- Rear half of the load-bearing side wall of an outdoor robot's sealed hull; 60 a year.
- Datum: x from the centreline (left +), y rearward from midway between the axles, z from the ground; mm.
- Joins the front half at y 37. Floor, lid and two inner rims set the outside: x ±188, y 372, corners cut 46 × 46, z 120 to 432.
- Wheel housings, both flanks: y 190, z 175; 65 spigot, four M6 on an 82 circle at 45°.
- Door: 268 × 216 at z 298; twelve M4 on a 250 × 198 frame, the middle ones at thirds; opening 232 × 180.
- Bumper: M6 at x ±79 and ±111, z 145. M12 gland: x 0, z 148.
- Handle stays, both flanks: M6 at y 235 and 275, z 403.
- Left air outlet: y 96, z 363; 86 opening, four M4 on an 82.5 square.
- 22 mm controls on the corner faces: left z 295 and 355, right z 345.
- Load: 49 N m of bending at each wheel.

The wall has to carry two wheels, a bumper and two handles, and still close a weatherproof box. One folded sheet does this without a seam at the corners: laser-cut 5052, 4 mm thick, with four 45° bends at a 4 mm inside radius. 5052 bends and welds well, which the joints to the front half and the rims need.

Each wheel bends the wall with 49 N m. Four bolts on the 82 mm circle, in rows 58 mm apart, take it with about 420 N each in the loaded row.

The wheel spigots get 65.3 mm holes. Bumper and stay bolts cannot be reached with a spanner from inside once the hull is closed, so their holes are 8.7 mm, for M6 clinch nuts; door and outlet get 5.4 mm holes for M4. The control holes have a key slot that stops the switches turning. The doorway's corners are rounded to 10 mm. The upper and lower edges are broken by 0.3 mm for hands and paint. The doorway's edges are broken by 0.3 mm too, inside and out, before the wall is painted: hands pass them to reach the fuses and to draw out the power tray, and the laser leaves them sharp.

The part in CadQuery (millimetres):

```python
"""Hull rear."""

import cadquery as cq

HULL_T = 4
CLEAR = {3: 3.4, 4: 4.5, 5: 5.5, 6: 6.6, 8: 9}
CLINCH = {4: (5.4, 7.9, 2), 5: (6.4, 8.7, 2), 6: (8.7, 11, 4)}  # shank, body, height
EDGE_BREAK = 0.3  # on cut edges that a hand meets: chamfered, tumbled or brushed
SMALL_GLAND_D = 12
GLAND_ROOM = 0.5
TYRE_D = 350
AXLE_Y, AXLE_Z = 190, TYRE_D / 2
UNIT_D = 65
UNIT_PCD = 82
BODY_Y, HULL_W, HULL_L, HULL_CHAMFER, HULL_Z, HULL_H = 37, 376, 670, 46, 120, 312
RIM_W = 18
DOOR = (268, 216)
DOOR_Z = 298
SWITCH_Z = 355
RELEASE_Z = 295
RESET_Z = 345
VENT_D = 86
VENT_HOLES = 82.5
OUTLET_Y = 96
OUTLET_Z = 363
HANDLE_Y = 255
STAY_BOLT = (20, 403)
SHELF_T = 3
SHELF_Z = 182
ARM_X = 95
ARM_BOLT = (16, 34)

SIDES = (-1, 1)
HULL_END = BODY_Y + HULL_L / 2


def facing(origin, out, x):
    """A workplane whose z points along out."""
    return cq.Workplane(cq.Plane(origin=origin, xDir=x, normal=out))


def flank(y, z):
    """A workplane on the left flank, with y up."""
    return cq.Workplane("YZ", origin=(HULL_W / 2, y, z))


REAR_WALL = facing((0, HULL_END, 0), (0, 1, 0), (-1, 0, 0))
DOORWAY = facing((0, HULL_END, DOOR_Z), (0, 1, 0), (-1, 0, 0))  # y is up
RESET = facing(((HULL_CHAMFER - HULL_W) / 2, HULL_END - HULL_CHAMFER / 2, RESET_Z), (-1, 1, 0), (-1, -1, 0))
ISOLATOR, RELEASE = [
    facing(((HULL_W - HULL_CHAMFER) / 2, HULL_END - HULL_CHAMFER / 2, z), (1, 1, 0), (-1, 1, 0))
    for z in (SWITCH_Z, RELEASE_Z)
]

# The wall, bent from sheet
x = HULL_W / 2
half = [(x, BODY_Y), (x, HULL_END - HULL_CHAMFER), (x - HULL_CHAMFER, HULL_END)]
rear = (
    cq.Workplane("XY", origin=(0, 0, HULL_Z))
    .polyline(half + [(-px, py) for px, py in reversed(half)])
    .close()
    .extrude(HULL_H)
    .edges("|Z and (not <Y)")
    .fillet(2 * HULL_T)
    .faces("|Z or <Y")
    .shell(-HULL_T)
)
rear = rear.faces("|Z").edges("not <Y").chamfer(EDGE_BREAK)

# Axles and their bolts, through both flanks
rear = (
    rear.copyWorkplane(flank(AXLE_Y, AXLE_Z))
    .hole(UNIT_D + 0.3)
    .polarArray(UNIT_PCD / 2, 45, 360, 4)
    .hole(CLEAR[6])
)

# Handle stays, through both flanks
rear = (
    rear.copyWorkplane(flank(HANDLE_Y, STAY_BOLT[1]))
    .pushPoints([(s * STAY_BOLT[0], 0) for s in SIDES])
    .hole(CLINCH[6][0])
)

# Bumper arms and gland
rear = (
    rear.copyWorkplane(REAR_WALL)
    .pushPoints([(a * ARM_X + s * ARM_BOLT[0], SHELF_Z - SHELF_T - ARM_BOLT[1]) for a in SIDES for s in SIDES])
    .hole(CLINCH[6][0], HULL_T)
    .pushPoints([(0, SHELF_Z - 34)])
    .hole(SMALL_GLAND_D + GLAND_ROOM, HULL_T)
)

# The air outlet, in the left flank
rear = (
    rear.copyWorkplane(flank(OUTLET_Y, OUTLET_Z))
    .hole(VENT_D, HULL_T)
    .rarray(VENT_HOLES, VENT_HOLES, 2, 2)
    .hole(CLINCH[4][0], HULL_T)
)

# 22.3 with its keyway, to IEC 60947-5-1
panel_hole = cq.Sketch().circle(22.3 / 2).push([(0, 6.5)]).rect(3.2, 13).reset().clean()
for place in (ISOLATOR, RELEASE, RESET):
    rear = rear.copyWorkplane(place).placeSketch(panel_hole).cutBlind(-HULL_T)

door_plan = cq.Sketch().rect(DOOR[0] - 2 * RIM_W, DOOR[1] - 2 * RIM_W).vertices().fillet(10).reset()
rear = rear.copyWorkplane(DOORWAY).placeSketch(door_plan).cutBlind(-HULL_T)

# Hands pass the doorway's edges; its screw holes are drilled afterwards, so that only the opening is broken
opening = cq.selectors.BoxSelector(
    (-DOOR[0] / 2, HULL_END - 2 * HULL_T, DOOR_Z - DOOR[1] / 2),
    (DOOR[0] / 2, HULL_END + HULL_T, DOOR_Z + DOOR[1] / 2),
    boundingbox=True,
)
rear = rear.faces("|Y").edges(opening).chamfer(EDGE_BREAK)

# Twelve screws round the door
for across, along in ((1, 1), (1 / 3, 1), (1, 1 / 3)):
    rear = (
        rear.copyWorkplane(DOORWAY)
        .rarray((DOOR[0] - RIM_W) * across, (DOOR[1] - RIM_W) * along, 2, 2)
        .hole(CLINCH[4][0], HULL_T)
    )

result = rear
```
